A gearmotor sits in a sealed box inside a pool robot; the pulley it drives sits outside the tub's wall. Link the two with a piece that can be fitted from outside once the box is in place.

Along the shaft's axis, from the robot's middle plane: the box's face is at 141.5. The shaft is 8 mm across with two flats, 6 mm apart, from 143.8 to its end at 156. The wall stands from 162.8 to 165.5 with a hole 18.4 mm across. The pulley's hub begins at 160.5 and has a hexagonal hole, 10.5 mm across flats at its mouth and 10.1 at 178. A fixed stub fills the bore beyond 179.

The track pulls the pulley up to 0.36 mm off the shaft's line. Torque is 2.5 N m, 4.7 at peak, reversing, at 52 rpm. The piece is always in chlorinated water. Quantity: 20,000 a year.

The flats decide the material. At 4.7 N m they press with about 1,340 N each, a mean of some 46 MPa, reversing for years. That is too much for a plastic socket, so the pin is 316 stainless. A blind socket with flats at one end and a hexagon at the other would take several cuts from bar; metal injection moulding forms both at once, and 20,000 a year pays for the mould.

The socket is 12.3 mm deep and 6.1 mm across its flats at the bottom, a little wider at its mouth. The hexagon is 9.9 mm across flats and 17 long. Both ends can therefore rock, as in a loose coupling: the play at the shaft's tip, the pin's lean of 1.08° over the 4.5 mm from there to the hub, and the play at the hub's mouth give 0.053 + 0.085 + 0.283 = 0.42 mm, and 0.36 is needed. A closer hexagon of 10.08 mm would lean only 0.78° and allow 0.053 + 0.061 + 0.193 = 0.31 mm. Beyond that the pin would bind and the shaft would take part of the track's pull.

The round body is 14 mm across at its shoulder, so it passes the wall's hole. The shoulder stops 0.5 mm short of the pulley's hub, which keeps the pin on the shaft. A core hole of 4.5 mm in the hexagon keeps the walls at 2.7 to 2.9 mm for even sintering.

The model, in build123d:

```python
"""Drive pin. z runs outward along the shaft's axis from the pin's inner end, which lies 144 from the robot's middle plane; the places below are measured from that plane."""

import math
from build123d import *

DRAFT, PIN_DRAFT = 0.7, 0.55
HEX = 10
PIN_D, PIN_START, PIN_SHOULDER, PIN_END, SHAFT_FLATS = 14, 144, 160, 177, 6
SHAFT_END = 156


def slope(height, draft=DRAFT):
    return abs(height) * math.tan(math.radians(draft))


def rect(w, h, r=0, x=0, y=0):
    return [(x + sx * w / 2, y + sy * h / 2, r) for sx, sy in ((1, -1), (1, 1), (-1, 1), (-1, -1))]


def outline(corners, z=0, inset=0, wall=0):
    """Anticlockwise corners (x, y, radius, share of the inset that the next edge takes), moved inward and rounded."""
    n, points = len(corners), [Vector(c[0], c[1], z) for c in corners]
    ways = [(points[(i + 1) % n] - points[i]).normalized() for i in range(n)]
    moves = [inset * (c[3] if len(c) > 3 else 1) + wall for c in corners]
    turns = [math.atan2(ways[i - 1].cross(ways[i]).Z, ways[i - 1].dot(ways[i])) for i in range(n)]
    points = [p + (ways[i] * moves[i - 1] - ways[i - 1] * moves[i]) / math.sin(turns[i]) for i, p in enumerate(points)]
    radii = [c[2] and max(c[2] - math.copysign(1, t) * min(moves[i - 1], moves[i]), 0.4) for i, (c, t) in enumerate(zip(corners, turns))]
    legs, done = [r * math.tan(abs(t) / 2) for r, t in zip(radii, turns)], set()
    for i in sorted(range(n), key=lambda i: legs[i]):
        for k in ((i - 1) % n, (i + 1) % n):
            room = (points[k] - points[i]).length
            legs[i] = min(legs[i], (room - legs[k] if k in done else room / 2) - 0.1)
        done.add(i)
    edges = []
    for i in range(n):
        k, leave = (i + 1) % n, points[i] + ways[i] * legs[i]
        if legs[i] > 0:
            edges.append(Edge.make_tangent_arc(points[i] - ways[i - 1] * legs[i], ways[i - 1], leave))
        edges.append(Edge.make_line(leave, points[k] - ways[i] * legs[k]))
    return Wire(edges)


def stack(corners, *levels, wall=0):
    """A drafted or chamfered body through levels (z, inset) of one outline."""
    return Solid.make_loft([outline(corners, z, inset, wall) for z, inset in levels], ruled=True)


def block(corners, root, tip, draft=DRAFT):
    """Has the outline at its tip and grows toward its root."""
    return stack(corners, (root, -slope(tip - root, draft)), (tip, 0))


def peg(x, y, root, tip, d, draft=DRAFT):
    """A boss or a cored hole, d across at its tip."""
    return Solid.make_cone(d / 2 + slope(tip - root, draft), d / 2, abs(tip - root), Plane((x, y, root), z_dir=(0, 0, tip - root)))


def cored(x, y, mouth, floor, d):
    """A blind hole, d across at its mouth, with just enough draft for its core pin."""
    return peg(x, y, mouth, floor, d - 2 * slope(floor - mouth, PIN_DRAFT), PIN_DRAFT)


def turned(*points):
    """A round body from its half section (radius, z)."""
    return Solid.revolve(Face(Wire.make_polygon([(r, 0, z) for r, z in points])), 360, Axis.Z)


shoulder, end, depth = PIN_SHOULDER - PIN_START, PIN_END - PIN_START, SHAFT_END - PIN_START + 0.3
with BuildPart() as drive:
    add(peg(0, 0, shoulder, 0, PIN_D - 0.3, 0.6))
    with BuildSketch(Plane.XY.offset(shoulder)):
        RegularPolygon(HEX / 2 - 0.05, 6, major_radius=False)  # loose enough to follow the pulley off the shaft's line
    extrude(amount=end - shoulder)
    add(turned((0, end), (4.6, end), (6.3, end - 1.7), (6.3, end + 1), (0, end + 1)), mode=Mode.SUBTRACT)
    add(peg(0, 0, 0, depth, 8.1, PIN_DRAFT) & block(rect(12, SHAFT_FLATS + 0.1), 0, depth, PIN_DRAFT), mode=Mode.SUBTRACT)
    add([peg(0, 0, -0.1, 0.8, 7.8, 45) & block(rect(12, SHAFT_FLATS), -0.1, 0.8, 45), cored(0, 0, end, shoulder, 4.5)], mode=Mode.SUBTRACT)

result = drive.part
```
